First gear of a servo's reduction, fixed on the motor's shaft. Measure from the motor's front face:

- Its nose ends at 0.8 mm. The steel shaft is 1 mm thick with a flat 0.4 mm from its axis, and ends at 2.3 mm.
- It drives a 47-tooth wheel, module 0.2, 20 degrees, 9.48 mm over the tips, 5.55 mm away, at 1.05 to 1.65 mm. The step is 5.2 to 1. The wheel's tooth thickness will follow your profile shift, with 0.03 mm backlash.
- Another wheel, above 3.15 mm, reaches to 1.08 mm from the shaft's axis.

The motor gives 1.12 N mm when stalled and runs at 21,000 rpm free, reversing often. The pinion must not slip or creep along the shaft. We need 1,000,000 a year.

A 5.2 to 1 step against 47 teeth means 9 teeth. So few would be undercut at 20 degrees below a shift of about 0.47, so the shift is 0.55.

The root circle follows from the wheel's tips and 0.06 mm clearance: 5.55 - 4.74 - 0.06 = 0.75 mm radius. Over the shaft that leaves a rim of barely 0.27 mm. The load is small, 1.12 / 0.85 = 1.3 N on a tooth, so moulded PA6 will do, but a press fit could split so thin a sleeve. The far end is therefore closed, 0.5 mm thick: it ties the rim together, stops on the shaft's end and takes the gate in its middle.

The bore is only 0.03 mm tight, and its flat carries the torque. With 1.9 mm length the pinion stands 0.1 mm off the nose and 0.35 mm under the wheel above.

CAD program (build123d, mm):

```python
"""Motor pinion. Its closed end stops on the motor's shaft and ties the thin rim together.
Its open end lies on z = 0, which is 0.9 mm from the motor's front face. In the servo that face is at height DECK_UNDER, and the open end at MOTOR_PINION_Z."""

import math
from collections import namedtuple
from build123d import *

LEAD_IN = 0.2
PIN_X, OUTPUT_X, MOTOR_X = 0, 5.65, -5.55
Mesh = namedtuple("Mesh", "module pressure_angle face teeth tips shift")
MESHES = (  # from the motor to the output
    Mesh(0.2, 20, 0.6, (9, 47), (2.36, 9.48), 0.55),
    Mesh(0.2, 20, 0.9, (11, 45), (2.72, 9.36), 0.2),
    Mesh(0.25, 25, 2.1, (11, 35), (3.3, 8.94), 0),
    Mesh(0.4, 25, 4.1, (7, 21), (3.78, 9.06), 0.3),
)
PINION = 0
TIP_CLEARANCE, BACKLASH = 0.06, 0.03
PRESS = 0.03  # on the steel shafts, where shoulders or a flat carry the load
DECK_UNDER = 14.1
AXES_X = (MOTOR_X, PIN_X, OUTPUT_X, PIN_X, OUTPUT_X)  # motor pinion, gears 1 to 3, output
MOTOR_PINION_L, MOTOR_PINION_Z = 1.9, 15  # it ends under the wheel of gear 3
MOTOR_SHAFT_D, MOTOR_SHAFT_L, MOTOR_SHAFT_FLAT = 1, 2.3, 0.4
UP = (Align.CENTER, Align.CENTER, Align.MIN)
FROM_X = (Align.MIN, Align.CENTER)
TO_X = (Align.MAX, Align.CENTER)


def polar(radius, degrees):
    return radius * math.cos(math.radians(degrees)), radius * math.sin(math.radians(degrees))


def flatted(diameter, flat, at):
    """A circle with one flat at x = flat."""
    with BuildSketch(at) as plan:
        Circle(diameter / 2)
        with Locations((flat, 0)):
            Rectangle(diameter, diameter, align=FROM_X if flat > 0 else TO_X, mode=Mode.SUBTRACT)
    return plan.sketch


def tip_radius(stage, member):
    return MESHES[stage].tips[member] / 2


def involute(angle):
    return math.tan(angle) - angle


def gear_outline(stage, member, z=0):
    """Involute teeth with full-round roots, of a mesh's pinion or wheel at height z, with the middle of one tooth on +x."""
    mesh = MESHES[stage]
    teeth, angle = mesh.teeth[member], math.radians(mesh.pressure_angle)
    centres = abs(AXES_X[stage + 1] - AXES_X[stage])
    base_r = mesh.module * teeth / 2 * math.cos(angle)
    tip_r, root_r = tip_radius(stage, member), centres - tip_radius(stage, 1 - member) - TIP_CLEARANCE
    working = math.acos(mesh.module * sum(mesh.teeth) / 2 * math.cos(angle) / centres)
    shifts = (sum(mesh.teeth) * (involute(working) - involute(angle)) - BACKLASH / mesh.module) / (2 * math.tan(angle))
    shift = mesh.shift if member == PINION else shifts - mesh.shift

    def obliquity(radius):
        return math.acos(min(base_r / radius, 1))

    def half_tooth(radius):
        return (math.pi / 2 + 2 * shift * math.tan(angle)) / teeth + involute(angle) - involute(obliquity(radius))

    def flank(radius, side, tooth):
        return polar(radius, tooth * 360 / teeth + side * math.degrees(half_tooth(radius)))

    foot_r = root_r
    for _ in range(10):  # where an arc through the root's floor is tangent to both flanks
        half_gap = math.pi / teeth - half_tooth(foot_r)
        foot_r = root_r / (math.cos(half_gap) - math.sin(half_gap) * math.tan(math.pi / 4 - (half_gap + obliquity(foot_r)) / 2))
    start_r = max(base_r, foot_r)
    radii = [start_r + (tip_r - start_r) * share for share in (0, 0.15, 0.4, 0.7, 1)]
    with BuildSketch(Plane.XY.offset(z)) as plan:
        with BuildLine():
            for k in range(teeth):
                for side in (1, -1):
                    Spline([flank(radius, side, k) for radius in radii])
                ThreePointArc(flank(tip_r, -1, k), polar(tip_r, k * 360 / teeth), flank(tip_r, 1, k))
                ThreePointArc(flank(start_r, 1, k), polar(root_r, (k + 0.5) * 360 / teeth), flank(start_r, -1, k + 1))
        make_face()
    return plan.sketch


with BuildPart() as pinion:
    extrude(gear_outline(0, PINION), amount=MOTOR_PINION_L, dir=(0, 0, 1))
    extrude(flatted(MOTOR_SHAFT_D - PRESS, MOTOR_SHAFT_FLAT, Plane.XY), amount=DECK_UNDER + MOTOR_SHAFT_L - MOTOR_PINION_Z, mode=Mode.SUBTRACT)
    Cone(MOTOR_SHAFT_D / 2 + 0.03, MOTOR_SHAFT_FLAT - 0.02, LEAD_IN, align=UP, mode=Mode.SUBTRACT)

result = pinion.part
```
